This is the upper shell of a serving tray on a home robot. It carries 1 kg: two cups with 40 mm bases and a 25 mm medicine pot.

The datum is the level seam with the lower shell, over that shell's foot; x is forward. At the seam the lower shell reaches from x = -102 to 45 and 97 mm to each side. Its handles, 36 mm wide about x = 11, reach y = ±159. The robot's fists sit over the handles, with palms 15 mm above the seam. Each has a 5 mm notch at (11, ±127), where a 25 mm screw from below, its head at z = -3.7, must pin it.

Bosses for screws from above end 1 mm under the seam at (-56, ±52) and (-66, 0). Two more screws come from below at (14, ±72). At all four screws from below the lower shell has a socket, 6.4 mm wide and 1.2 mm deep, for this shell's boss. The lower shell's gate leaves a stub, less than 0.8 mm high, on its rear edge at (-102, 20). A ranger looks forward through two 13 mm sleeves, 26 mm apart, centred on the seam. Wiped daily. 1,000 a year.

The shell is moulded in ABS with 2.5 mm walls, and everything on it draws straight up.

The well's floor lies 12 mm above the seam, with a rim 9 mm higher to stop things sliding off. The three recesses for cups and pot are 8 mm deep and sit exactly over the lower shell's bosses. Each screw head is sunk in the middle of a recess, under whatever stands there. Left open, the gap round the head would be 0.35 mm wide and end 3.5 mm down, so no cloth could clean it, and a spilt drink could seep past the screw into the tray. So once the screws are in, each hole is filled over the head with food-safe silicone, wiped flush with the recess's floor. To open the tray, the silicone is picked out, and it is renewed afterwards. It is 1.1 mm thick over the head, which stands on 1.5 mm of plastic; on 2.5 mm, only a skin of 0.1 mm would fit, and that would soon rub off. The 1.5 mm is enough, as the lower shell's boss bears right under the head. The recesses can't go deeper: plastic, a 2.4 mm screw head and silicone take up all 5 mm between a boss's end and the recess's floor.

The ranger's holes are centred on the seam, so this shell has two half-round notches and needs no slide.

The upper halves of the handles belong to this piece and stand 14 mm high, 1 mm under the palms. The hole at each fist runs right through. The 25 mm screw closes the handle, and its tip stands about 7 mm proud as the pin.

The model, in CadQuery:

```python
"""Tray top. A screw lies sunk in the middle of each cup."""

import math
import cadquery as cq

WALL = 2.5
DRAFT, SHUT_OFF = 1.5, 3
RIB_DRAFT = 0.5
GATE_RELIEF = 0.8
GATE_POCKET = 8
TRAY_GATE = 20
CORNER = 1.5
ARM_Y = 127
TRAY_TOP = [(0, -102, 45, 97), (9, -101.5, 44, 96.5), (16, -100, 41, 95), (20, -98, 36, 93), (21, -96, 31, 91)]  # z, rear, front, half width
TRAY_WELL, TRAY_FLOOR = (-91, 24, 86), 12
CUPS, CUP_DEPTH = [(-56, -52, 26), (-66, 0, 18), (-56, 52, 26)], 8  # x, y, radius
GRIP_X, GRIP_SIZE, GRIP_END, GRIP_EDGE = 11, (18, 14), 159, 4
PILOT, BOSS_D = 2.3, 6
TUBE_D, TUBE_BORE, TUBE_FLOOR, TUBE_LIP = 9.6, 6.2, 1.5, 1.2  # the floor lies so low that 1.1 of silicone covers a cup screw's head
CLEAR = {2.9: 3.2, 3: 3.4}
SONAR_PITCH = 26
SONAR_HOLE = 13
TRAY_SONAR_X, TRAY_SCREWS = 44.5, [(14, 72), (14, -72)]
GRIP_SCREWS = [(GRIP_X, ARM_Y), (GRIP_X, -ARM_Y)]
GRIP_SUNK = 7


def tan(angle):
    return math.tan(math.radians(angle))


def polar(radius, angle):
    return radius * math.cos(math.radians(angle)), radius * math.sin(math.radians(angle))


def oval_points(start, end, a, b, n, count):
    """Points at even steps along a superellipse with the half axes a and b; n is 2 for an ellipse, 6 for nearly square."""
    power = lambda v: math.copysign(abs(v) ** (2 / n), v) if abs(v) > 1e-9 else 0
    fine = [cq.Vector(a * power(u), b * power(v), 0) for u, v in (polar(1, start + (end - start) * k / 720) for k in range(721))]
    run = [0]
    for p, q in zip(fine, fine[1:]):
        run.append(run[-1] + (q - p).Length)
    points, i = [], 0
    for k in range(count + 1):
        s = run[-1] * k / count
        while i < 719 and run[i + 1] <= s:
            i += 1
        points.append(fine[i] + (fine[i + 1] - fine[i]) * ((s - run[i]) / (run[i + 1] - run[i])))
    return points


def oval(z, x0, x1, half, n=4.5):
    """A closed superellipse at height z from x0 to x1, half as wide to each side."""
    centre = cq.Vector((x0 + x1) / 2, 0, z)
    points = [p + centre for p in oval_points(180, 540, (x1 - x0) / 2, half, n, 32)[:-1]]
    return cq.Wire.assembleEdges([cq.Edge.makeSpline(points, periodic=True, parameters=list(range(33)))])


def evenly(rows, count):
    """Rows at even steps, on curves that pass through the given ones and never overshoot them."""
    steps = [math.hypot(b[0] - a[0], max(abs(v - u) for u, v in zip(a[1:], b[1:]))) for a, b in zip(rows, rows[1:])]
    rates = [[(v - u) / h for u, v in zip(a, b)] for a, b, h in zip(rows, rows[1:], steps)]
    slopes = [rates[0], *([2 * p * q / (p + q) if p * q > 0 else 0 for p, q in zip(a, b)] for a, b in zip(rates, rates[1:])), rates[-1]]
    out = []
    for i in range(count):
        s, k = i * sum(steps) / (count - 1), 0
        while k < len(steps) - 1 and s > steps[k]:
            s, k = s - steps[k], k + 1
        t, h = s / steps[k], steps[k]
        out.append([(1 + 2 * t) * (1 - t) ** 2 * a + t * (1 - t) ** 2 * h * p + t * t * (3 - 2 * t) * b + t * t * (t - 1) * h * q for a, b, p, q in zip(rows[k], rows[k + 1], slopes[k], slopes[k + 1])])
    return out


def rod(point, d, length, draft=0.0):
    """An upright cylinder from the point; with a draft it grows toward its far end."""
    if draft:
        solid = cq.Solid.makeCone(d / 2, d / 2 + length * tan(draft), length, cq.Vector(*point))
    else:
        solid = cq.Solid.makeCylinder(d / 2, length, cq.Vector(*point))
    return cq.Workplane(obj=solid)


def grip_section(y, inset):
    """The arched outline of a handle at y; it reaches a little under the seam."""
    under = 1 + inset / 2
    half, high = GRIP_SIZE[0] - inset, GRIP_SIZE[1] - inset + under
    lean = tan(DRAFT) * high / half
    points = [cq.Vector(GRIP_X - p.x * (1 - lean * p.y / high), y, p.y - under) for p in oval_points(0, 180, half, high, 2.3, 14)]
    step = (points[1] - points[0]).Length
    ways = [cq.Vector(tan(DRAFT), 0, up) * step for up in (1, -1)]
    arch = cq.Edge.makeSpline(points, ways, parameters=list(range(15)), scale=False)
    return cq.Wire.assembleEdges([arch, cq.Edge.makeLine(points[-1], points[0])])


def grip(inset):
    """The upper half of the handle on the +y side."""
    inner = TRAY_TOP[0][3] - 25
    bar = cq.Workplane(obj=cq.Solid.makeLoft([grip_section(y, inset) for y in (inner, GRIP_END + 3)]))
    end = [(0, -9), (GRIP_END - inset + 9 * tan(6), -9), (GRIP_END - inset - 20 * tan(6), 20), (0, 20)]
    bar = bar.intersect(cq.Workplane("YZ", origin=(-30, 0, 0)).polyline(end).close().extrude(80))
    return bar.faces(">Y").edges(">Z").fillet(GRIP_EDGE - inset)


def tray_top_skin(inset=0.0):
    top = TRAY_TOP[-1][0]
    body = cq.Workplane(obj=cq.Solid.makeLoft([
        oval(-1 - inset / 2 + (top + 1 - inset / 2) * z / top, x0 + inset, x1 - inset, half - inset)
        for z, x0, x1, half in evenly(TRAY_TOP, 8)
    ]))
    bar = grip(inset)
    body = body.union(bar).union(bar.mirror("XZ"))
    if not inset:
        # where the handles meet the tray
        body = body.edges().filter(lambda e: 90 < abs(e.Center().y) < 100 and e.Center().z > 0).fillet(CORNER)

    x0, x1, half = TRAY_WELL
    well = cq.Workplane(obj=cq.Solid.makeLoft([
        oval(z, x0 + lean - inset, x1 - lean + inset, half - lean + inset)
        for z, lean in ((TRAY_FLOOR - inset, 4), (top + 2, -1))
    ], True))
    body = body.cut(well.faces("<Z").edges().fillet(CORNER + inset))
    for x, y, r in CUPS:
        cup = cq.Solid.makeCone(r - 3 + inset, r + inset, CUP_DEPTH + inset + 2, cq.Vector(x, y, TRAY_FLOOR - CUP_DEPTH - inset))
        body = body.cut(cq.Workplane(obj=cup).faces("<Z").edges().fillet(2 + inset))

    if inset == WALL:
        # the rims of the well and the cups
        rims = [e for face in body.faces("|Z").vals() for wire in face.innerWires() for e in wire.Edges()]
        body = body.newObject(rims).fillet(CORNER)
    return body


CUP_SEAT = TRAY_FLOOR - CUP_DEPTH - WALL
CUP_SCREWS = [(x, y, CUP_SEAT - 2.5) for x, y, _ in CUPS]

room = tray_top_skin(WALL)
middle = tray_top_skin(WALL / 2)
top = tray_top_skin().intersect(cq.Workplane("XY").box(400, 400, 50, centered=(True, True, False)))
top = top.cut(room)

# In the top's rear seam, where the underside has its gate: room for the vestige
top = top.cut(
    cq.Workplane("XY", origin=(TRAY_TOP[0][1], TRAY_GATE, -GATE_RELIEF))
    .rect(GATE_POCKET, GATE_POCKET)
    .extrude(2 * GATE_RELIEF, taper=2 * SHUT_OFF)
)

# Bosses for tapping screws, cut off in the middle of the wall
for x, y in TRAY_SCREWS + GRIP_SCREWS:
    boss = rod((x, y, -TUBE_LIP), BOSS_D, TRAY_TOP[-1][0] + TUBE_LIP, RIB_DRAFT)
    top = top.union(boss.intersect(middle))

# Tubes under the cups, with room for the screw heads
for x, y, z in CUP_SCREWS:
    top = top.union(rod((x, y, z), TUBE_D, 3.5, RIB_DRAFT))
for x, y, z in CUP_SCREWS:
    top = top.cut(rod((x, y, z + TUBE_FLOOR), TUBE_BORE, 6, RIB_DRAFT))
    top = top.cut(rod((x, y, z), CLEAR[2.9], 6))

# Cored holes, a little way into the wall
for x, y in TRAY_SCREWS:
    line = cq.Edge.makeLine(cq.Vector(x, y, -TUBE_LIP), cq.Vector(x, y, 50))
    wall = max(v.Z for v in line.intersect(room.val()).Vertices())
    top = top.cut(rod((x, y, -TUBE_LIP), PILOT, wall + TUBE_LIP + 0.3, -RIB_DRAFT))

# The handles' holes begin with a clear length and go through
for x, y in GRIP_SCREWS:
    top = top.cut(rod((x, y, -TUBE_LIP), CLEAR[3], GRIP_SUNK, -RIB_DRAFT))
    top = top.cut(rod((x, y, 0), PILOT, GRIP_SIZE[1] + 1))

# Sonar holes in the front seam
top = top.cut(
    cq.Workplane("YZ", origin=(TRAY_SONAR_X - 8, 0, 0))
    .rarray(SONAR_PITCH, 1, 2, 1)
    .circle(SONAR_HOLE / 2)
    .extrude(16)
)

result = top
```
